- Leads three looper threads through the wall of a sewing machine's arm and into a tube that carries them past the oil inside.
- Depths in mm from the arm's outer face.
- The wall has an 8.05 mm hole, square to the face.
- The tube is stainless, 6 mm outside and 4.4 mm inside, and coaxial with the hole. Its end lies 7.5 deep; at 11.5 deep it begins to bend.
- Nothing may stand out from the face, where cloth slides past.
- Oil must not get from the arm into the thread's path.
- Synthetic threads run through it continuously and turn at its mouth.
- 400 a year.

The ferrule bridges the gap between the wall and the tube's end, so a plain sleeve, rounded at the mouth, does the job. It is 8 mm outside and 6.1 mm inside, which leaves a thin gap for oil-proof adhesive at both the wall and the tube.

Its length is the real choice. It starts flush with the face and must reach beyond 7.5 mm to hold the tube, but the bend begins at 11.5 mm. At 11 mm it overlaps the tube by 3.5 mm and stops just short of the bend. That overlap keeps oil out of the joint.

The threads rub at the mouth, where a soft sleeve would be grooved and then cut them. It is turned and drilled from free-cutting steel, which suits so small a piece, then case-hardened and nickel-plated. The wall is 0.95 mm, enough for a part that carries no load.

If the bore met the face in a sharp edge, it would fray the threads as they turn over it, however hard the steel. So that edge has a 0.6 mm radius, turned before hardening and polished before plating; this leaves 0.35 mm of the wall flush with the face.

The model, in FreeCAD:

```python
"""Tube ferrule. It goes through the arm's wall and over the tube's end."""

import FreeCAD as App
import Part
from FreeCAD import Vector

outer = 8
wall = 0.95
long = 11
mouth = 0.6  # radius of the bore's edge at the arm's face, where the threads turn; polished

tube = Part.makeCylinder(outer / 2, long).cut(Part.makeCylinder(outer / 2 - wall, long))

bottom_edges = [e for e in tube.Edges if e.BoundBox.ZMax < 0.01]
bore_edge = min(bottom_edges, key=lambda e: e.Curve.Radius)

result = tube.makeFillet(mouth, [bore_edge])
Part.show(result)
```
